An arm prosthesis has a soft liner inside a hard shell, and the liner holds to the stump by suction. This part ties liner to shell at one point and must not leak. 120 are needed a year.

Depths are measured inward from the screw seat on the shell's outside:
- The shell has a 4.2 mm hole. The liner begins a little under 4 mm deep.
- The liner has a 7.3 mm hole, and a 14.4 mm pocket whose floor lies 6.5 mm deep.
- An O-ring, 10 mm bore and 1 mm cord, lies in a 0.8 mm deep groove in that floor.
- An M3 x 5 screw enters from outside; its head rests on the seat.
- Sideways load: 110 N, a quarter of a 440 N pull on the arm.
- The inner end touches skin and sweat, and may stand 2 mm at most above the pocket's floor.

The part has to clamp, seal and carry 110 N sideways in soft material. I turn it from 316L stainless bar. 303 cuts more freely, but its sulphur makes it resist sweat less well and give off more nickel, and this head lies against skin all day. At 120 a year the slower cutting costs little.

A 14 mm head covers the O-ring with 1 mm to spare all round and squeezes it by a fifth. It is 1.8 mm thick and tapers toward its edge, for the skin's sake.

Under the head is a shoulder, 7 mm across and 2.4 mm high. Its top 0.3 mm is chamfer, so it bears on the liner at 110 / (7 x 2.1) = 7.5 MPa; the 4 mm barrel alone, over the whole 2.4 mm, would give 11.5 MPa. It ends 4.1 mm deep, just inside the liner, so it can't strike the shell before the liner is squeezed.

The barrel is 6.5 mm long and ends level with the screw seat. The screw therefore stops on metal, and the squeeze doesn't depend on how hard it is tightened. The M3 bore is blind, 5.9 mm deep, so no air passes along the thread.

A smooth round head would turn with the screw, and the post couldn't be held while the screw is tightened or undone. The head therefore has a screwdriver slot in its inner face, 5 mm long, 1 mm wide and 0.8 mm deep, for a blade 4 mm wide and 0.8 mm thick. The slot stays within the face's 6 mm flat, and its edges are rounded by 0.2 mm for the skin. That leaves 1.6 mm of metal between slot and bore, so the post stays airtight. It takes an offset screwdriver, since the liner's opposite wall leaves no room for a straight one.

The model, in CadQuery:

```python
"""Sealed post. Its shoulder fills nearly the whole of the liner's wall.

z = 0 is the head's underside, on the pocket's floor; z runs outward, and the screw seat lies at z = 6.5.
"""

import cadquery as cq

POST_LENGTHS = (6, 6, 6.5, 10)
POST_HEADS = (10, 10, 14, 14)
POST_SHOULDER = (7, 2.4)
LEAD_IN = 0.3
POST_SLOT, SLOT_EDGE = (5, 1, 0.8), 0.2  # holds the post while its screw is turned: length, width, depth; the edge is rounded for the skin

POST_THREAD = 5.9


def post_profile(length):
    head, (shoulder, high) = max(POST_HEADS) / 2, POST_SHOULDER
    return [(0, -1.8), (3, -1.8), (head - 0.6, -1), (head, -0.5), (head, 0), (shoulder / 2, 0), (shoulder / 2, high - LEAD_IN), (shoulder / 2 - LEAD_IN, high), (2, high), (2, length), (1.5, length), (1.5, length - POST_THREAD), (0, length - POST_THREAD)]


length = POST_LENGTHS[2]

post = cq.Workplane("XZ").polyline(post_profile(length)).close().revolve(360, (0, 0), (0, 1))

x, y, depth = POST_SLOT[0] / 2, POST_SLOT[1] / 2, POST_SLOT[2]
slot = cq.Workplane("XY", origin=(0, 0, -3)).slot2D(2 * x, 2 * y).extrude(3 - 1.8 + depth)  # from the head's inner face at z = -1.8

result = (
    post.cut(slot)
    .faces("<Z")
    .edges(cq.selectors.BoxSelector((-x - 0.1, -y - 0.1, -1.9), (x + 0.1, y + 0.1, -1.7), boundingbox=True))
    .fillet(SLOT_EDGE)
)
```
